Outer skin wanted for the two service doors of a hospital robot's column, one on the right and a mirrored one on the left; 60 a year. Datum: mid-width, z = 0 at the column's lower edge, x toward the hinges.

White corner covers end at x = ±50.5, 0.4 mm behind the door, and a dome meets them at z = 712. The shut door should hide both joints. A stiff metal channel, 88 mm wide, lies behind the skin and takes the loads. Two hinge arms are screwed on through both, M3 at x = 18 and 32, z = 16.6 and 692.4. A bar handle takes M4 screws from behind at x = 0, z = 318 and 414. A 19 mm lock barrel passes at x = 0, z = 673; the channel stops it turning. A hand pulls with up to 50 N. Daily disinfectant; dark against the white.

The channel takes the pull, so the skin only has to cover, locate the fittings and wipe clean. That is a flat sheet of 3 mm black ABS, cut on a router: a laser would melt its edges and give off hydrogen cyanide.

It is 114 mm wide, 6.5 mm over the covers' edges on each side, and 723 mm long, which hides the dome's seam by 11 mm.

The hinge screws sit on one side only, so a right and a left door seem to need two pieces. A flat sheet with plain round holes can simply be turned over, so one cut part serves both. For that reason nothing is countersunk or marked on either face.

The hinge holes are 3.8 mm for M3, which lets the door be set square to its neighbours before tightening. The handle's are 4.5 mm. The lock's is a round 19.3 mm, as the channel holds its flats.

The part in OpenSCAD (millimetres):

```openscad
// Door, lying flat: the brief's z, up from the lower edge, is y here, and z is the thickness.

$fn = 96;
eps = 0.01;

SKIN_T = 3;
SKIN_HOLE = 3.8;
STRIP_W = 114;
PLATE_T = 8;
DECK_Z = 268;
GAP_H = 48;
TOP_Z = 1025;
STRIP_TOP = 1050;
GAP_Z = DECK_Z + PLATE_T + SKIN_T;
COLUMN_Z = GAP_Z + GAP_H;
FOOT_Z = COLUMN_Z + SKIN_T;
FOOT_TOP = FOOT_Z + PLATE_T;
HANDLE_Z = 693;
HANDLE_CENTRES = 96;
LOCK_Z = 1000;
LOCK_D = 19;
PIVOT_WASHER_T = 1.6;
ARM_SCREW_YS = [18, 32];
ARM_ZS = [FOOT_TOP + PIVOT_WASHER_T, TOP_Z - PIVOT_WASHER_T - PLATE_T];
CLEAR_4 = 4.5;
CORNER_R = 1;
HANDLE_SCREWS = [for (s = [-1, 1]) [0, HANDLE_Z + s * HANDLE_CENTRES / 2]];
DOOR_SCREWS = [for (z = ARM_ZS) for (y = ARM_SCREW_YS) [y, z + PLATE_T / 2]];
bottom = COLUMN_Z;
top = STRIP_TOP;
holes = [[SKIN_HOLE, DOOR_SCREWS], [CLEAR_4, HANDLE_SCREWS], [LOCK_D + 0.3, [[0, LOCK_Z]]]];

module blank() {
    linear_extrude(SKIN_T)
        offset(r = CORNER_R)
            translate([-STRIP_W / 2 + CORNER_R, CORNER_R])
                square([STRIP_W - 2 * CORNER_R, top - bottom - 2 * CORNER_R]);
}

difference() {
    blank();
    for (hole = holes)
        for (p = hole[1])
            translate([p[0], p[1] - bottom, -eps])
                cylinder(d = hole[0], h = SKIN_T + 2 * eps);
}
```
